There is an open gap between the robot's hard chest cover and its thigh, and it closes on one side when the waist rolls. Please hide it on the right, from the belly round to the middle of the back, without a pinch point.

Sizes are from the middle of the shoulder axis, with x to the robot's left, y back and z up. The hard cover ends at z -189 on the flank and z -198 at the middle of the back. The thigh's top is at z -257. The chest rolls ±15° about an axis at z -190.

The chest's outer form is 98 to the side, 112 ahead and 87 behind at z -215; at z -250 it is 90, 90 and 82. The cover is 2.5 thick and parted at y 4: the flap belongs to the back half, and the front half must come off without it. In front, a separate lip fills the belly's arch, whose edge runs from x -64 at z -200 to x -79 at z -214 and on outward. A matching part covers the left.

60 a year, indoors, touched by guests.

At 15° of roll the flank comes down by 98 x sin 15° = 25 mm, while this flap's hem is only 11 above the thigh. It must fold, so it is soft: nitrile rubber, 1.5 thick, which also stands skin grease.

A flat strip wouldn't lie on a chest that curves both ways and narrows downward. The flap is therefore pressed in a mould to the chest's own form. Because it is wider at the top, the core draws out upward.

Its outer face lies 2.7 inside the chest's surface: 2.5 for the cover and 0.2 for glue. The upper edge overlaps the hard cover by 9. Behind y 4 this is the bonding strip. Ahead of y 4 it stays unglued, so that the front half of the cover comes off; there only the flap's own moulded form holds it up.

That isn't enough. At mid-height this part runs about 90 on from the glue. When the chest rolls 15° to the left, its own weight bends it inward by roughly 1.5 x 0.000012 N/mm³ x sin 15° x 90⁴ / (5 MPa x 1.5²) = 27 mm, and a guest's finger does so at any time. So as drawn, the flap fails to hide the gap ahead of y 4. Three releasable push rivets must hold its upper edge to the front half, through 4 mm holes in both parts, midway up the overlap. With the rivets out, the front half still comes off without the flap.

The hem is at z -246 from the front to the flank, and rises to about -236 at the back. The front edge follows the belly's arch. The rear edge stops 0.2 short of the middle, so the two sides move separately.

The model, in CadQuery:

```python
"""Right waist flap."""

import math
import cadquery as cq

WALL = 2.5
CHEST_ROWS = [(-250, 90, -90, 82, 2.8), (-215, 98, -112, 87, 3), (-150, 107, -122, 95, 3.2), (-80, 112, -126, 101, 3.3), (-20, 114, -120, 101, 3.4), (25, 115, -100, 90, 3.4),
              (50, 114, -74, 72, 3.4), (63, 97, -57, 60, 2.8), (76, 72, -47, 51, 2.3), (93, 48, -39, 41, 2.1), (112, 35, -34, 35, 2), (126, 33, -33, 33, 2)]
BELLY_HALF = 64
BELLY_Z = -198
FLANK_Z = -189
FLAP_Z = -246
BELLY = [(90, -262), (79, BELLY_Z - 16), (BELLY_HALF, BELLY_Z - 2), (BELLY_HALF, -150)]


def section(z, half, front, back, n, mid):
    """The outline of a skin at height z, widest at y = mid."""
    fine, spans = [], 16
    for k in range(401):
        t = k * math.pi / 400
        deep = front - mid if k < 200 else back - mid
        reach = (math.sin(t) ** n + abs(math.cos(t)) ** n) ** (-1 / n) if 0 < k < 400 else 1
        fine.append(cq.Vector(half * reach * math.sin(t) * (k < 400), mid + deep * reach * abs(math.cos(t)), z))
    run = [0]
    for a, b in zip(fine, fine[1:]):
        run.append(run[-1] + (b - a).Length)
    step = run[-1] / spans
    points = [fine[0]]
    for k in range(1, spans):
        s = run[-1] * k / spans
        i = sum(r <= s for r in run) - 1
        points.append(fine[i] + (fine[i + 1] - fine[i]) * ((s - run[i]) / (run[i + 1] - run[i])))
    points.append(fine[-1])
    return cq.Wire.assembleEdges([
        cq.Edge.makeSpline(
            [cq.Vector(s * p.x, p.y, z) for p in points],
            tangents=[cq.Vector(s * step, 0, 0), cq.Vector(-s * step, 0, 0)],
            parameters=list(range(spans + 1)),
            scale=False,
        )
        for s in (1, -1)
    ])


def even(rows, count):
    """Rows at even steps, on curves that pass through the given ones and never overshoot them."""
    steps = [math.hypot(b[0] - a[0], max(abs(v - u) for u, v in zip(a[1:4], b[1:4]))) for a, b in zip(rows, rows[1:])]
    rates = [[(v - u) / h for u, v in zip(a, b)] for a, b, h in zip(rows, rows[1:], steps)]
    slopes = [rates[0], *([2 * p * q / (p + q) if p * q > 0 else 0 for p, q in zip(a, b)] for a, b in zip(rates, rates[1:])), rates[-1]]
    out = []
    for i in range(count):
        s, k = i * sum(steps) / (count - 1), 0
        while k < len(steps) - 1 and s > steps[k]:
            s, k = s - steps[k], k + 1
        t, h = s / steps[k], steps[k]
        out.append([(1 + 2 * t) * (1 - t) ** 2 * a + t * (1 - t) ** 2 * h * p + t * t * (3 - 2 * t) * b + t * t * (t - 1) * h * q for a, b, p, q in zip(rows[k], rows[k + 1], slopes[k], slopes[k + 1])])
    return out


def inset(rows, wall):
    """The rows one wall further in. The ends run 1 mm past the skin."""
    out = []
    for k, row in enumerate(rows):
        a, b = rows[max(k - 1, 0)], rows[min(k + 1, len(rows) - 1)]
        leans = [math.atan2(way * (b[i] - a[i]), b[0] - a[0]) for i, way in ((1, 1), (2, -1), (3, 1))]
        lift = wall * math.sin(max(leans, key=abs)) ** 3
        if k in (0, len(rows) - 1):
            lift = 1 if k else -1
        half, front, back = ((wall - lift * math.sin(t)) / math.cos(t) for t in leans)
        out.append([row[0] + lift, row[1] - half, row[2] + front, row[3] - back, *row[4:]])
    return out


FAR = 500


def chest_skin(wall):
    """The room inside the chest, one wall in from its skin."""
    rows = [(*r, (r[2] + r[3]) / 2) for r in CHEST_ROWS]
    return cq.Solid.makeLoft([section(*r) for r in inset(even(rows, 34), wall)])


BOND = 0.2
FLAP_T = 1.5
FLAP_LAP = 9

Near = cq.selectors.NearestToPointSelector

# Left halves of the belly's opening and of the hard chest
belly = (
    cq.Workplane("XZ")
    .polyline([(0, -262), *BELLY, (0, -150)])
    .close()
    .extrude(FAR)
    .edges(Near((79, -FAR / 2, BELLY_Z - 16)))
    .fillet(30)
    .edges(Near((BELLY_HALF, -FAR / 2, BELLY_Z - 2)))
    .fillet(2)
)
hard_chest = (
    cq.Workplane("XZ", origin=(0, FAR, 0))
    .polyline([(0, BELLY_Z), (BELLY_HALF - 6, BELLY_Z), (BELLY_HALF + 20, FLANK_Z), (FAR, FLANK_Z), (FAR, FAR), (0, FAR)])
    .close()
    .extrude(2 * FAR)
    .edges(Near((BELLY_HALF - 6, 0, BELLY_Z)) + Near((BELLY_HALF + 20, 0, FLANK_Z)))
    .fillet(60)
)


def make_left_waist_flap():
    """The chest's lower edge from the arch round to the middle of the back. It hides the gap over the thigh, and folds when the waist rolls."""
    hem = (
        cq.Workplane("YZ", origin=(0.2, 0, 0))
        .polyline([(-150, FLAP_Z), (0, FLAP_Z), (150, FLAP_Z + 18), (150, 0), (-150, 0)])
        .close()
        .extrude(FAR)
    )
    return (
        cq.Workplane(obj=chest_skin(WALL + BOND))
        .intersect(hem)
        .cut(hard_chest.translate((0, 0, FLAP_LAP)))
        .cut(belly)
        .cut(cq.Workplane(obj=chest_skin(WALL + BOND + FLAP_T)))
    )


result = make_left_waist_flap().mirror("YZ")
```
